At the back of a robot's wrist, two pinion shafts push their bearings out of the casting. Your part holds them in and keeps the grease behind it.

Positions are (y, z) from the forearm's axis. The shafts are at (−92.4, ±19.6). Their bearings are 35 mm across and stand 0.2 mm proud of the casting's flat back. In front of each bearing turns a 25 mm lock nut, 5 mm long, and then the shaft continues at 17 mm diameter through a 17 × 25 × 4 mm lip seal.

Each shaft can push with 5.8 kN. The casting's tongue blocks everything beyond y −73. A cover around your part leaves z ±46 at y −83 and ±35 at y −113.5. One per robot, 1,500 a year.

The plate is milled from 14 mm 6061-T6. The thickness is a stack: 7.5 mm of recess for the nut, a 2.5 mm land, and 4 mm for the seal, which is pressed in from the outside.

The recess is 30 mm wide. It clears the turning nut by 2.5 mm all round, and leaves a ring of the same width to press on the bearing. At 5.8 kN that ring bears 5,800 / (π/4 × (35² − 30²)) = 23 MPa. The screws' preload rests on the two rings as well: at 7 kN a screw it adds 4 × 7,000 / (2 × 255) = 55 MPa. The sum of 78 MPa is under a third of this alloy's yield strength, about 275 MPa. The proud bearings make sure that the plate touches them first; sealant fills the gap to the casting.

Four M5 screws hold it: three along the tongue's side and one at the far edge, between the shafts. Their threads keep at least 2.2 mm of metal to the bearing seats. The heads are sunk, and the outline tapers with the cover.

The part in CadQuery (millimetres):

```python
"""Thrust plate. x and y here are the brief's y and z, from the forearm's axis; the seals' face is at z = 0, and the bearings' face at z = 14."""

import math
import cadquery as cq

LEAD = 0.5  # lead-in chamfers
CLEAR = {3: 3.4, 4: 4.5, 5: 5.5, 6: 6.6, 8: 9, 10: 11, 12: 13.5, 16: 18}
COUNTERBORE = {4: 8, 5: 10, 6: 11, 8: 15, 10: 18, 12: 20, 16: 26}


def polar(radius, angle, about=(0, 0)):
    return about[0] + radius * math.cos(math.radians(angle)), about[1] + radius * math.sin(math.radians(angle))


SEALS = {"J1": (68, 85, 8), "J4": (90, 110, 10), "J5": (68, 80, 5), "J6": (63, 75, 6), "Neck": (32, 42, 4), "Tube": (20, 26, 4),
         "J5 tube": (40, 52, 5), "J6 tube": (30, 37, 4), "Shaft": (17, 25, 4)}
J5_TUBE_TEETH, IDLER_TEETH, SHAFT_GEAR_TEETH = 45, 52, 40  # all of module 1
TRAIN_ANGLES = (168, 192)
IDLERS_AT = [polar((J5_TUBE_TEETH + IDLER_TEETH) / 2, a) for a in TRAIN_ANGLES]
SHAFTS_AT = [polar((IDLER_TEETH + SHAFT_GEAR_TEETH) / 2, a, at) for a, at in zip(TRAIN_ANGLES, IDLERS_AT)]
TONGUE_TOP = 67
TONGUE_ROOT = 5
THRUST_EDGE = TONGUE_TOP + TONGUE_ROOT + 1
THRUST_PLATE, THRUST_THICKNESS = [(-113.5, 32), (-83, 45.4), (-THRUST_EDGE - 0.5, 45.6)], 14
THRUST_SCREWS = [(-80.5, -39), (-80.5, 0), (-80.5, 39), (-106, 0)]

bearings_face = cq.Workplane("XY", origin=(0, 0, THRUST_THICKNESS))
seals_face = cq.Workplane(cq.Plane(origin=(0, 0, 0), xDir=(1, 0, 0), normal=(0, 0, -1)))
_, seal_diameter, seal_depth = SEALS["Shaft"]

# The plate, with its corners rounded
piece = (
    cq.Workplane("XY")
    .polyline([(x, -y) for x, y in THRUST_PLATE] + THRUST_PLATE[::-1])
    .close()
    .extrude(THRUST_THICKNESS)
    .edges(cq.selectors.BoxSelector((-84, -50, 1), (-82, 50, THRUST_THICKNESS - 1))).fillet(6)
    .edges("|Z and <X").fillet(8)
    .edges("|Z and >X").fillet(3)
)

# Bearing bores, and the seals' seats with their lead-ins
piece = (
    piece.copyWorkplane(bearings_face)
    .pushPoints(SHAFTS_AT)
    .cboreHole(20, 30, 7.5)
    .copyWorkplane(seals_face)
    .pushPoints(SHAFTS_AT)
    .circle(seal_diameter / 2)
    .cutBlind(-seal_depth)
    .faces("<Z").edges(cq.selectors.RadiusNthSelector(-1)).chamfer(LEAD)
)

# Counterbored screw holes
result = (
    piece.copyWorkplane(seals_face)
    .pushPoints(THRUST_SCREWS)
    .cboreHole(CLEAR[5], COUNTERBORE[5], 5)
)
```
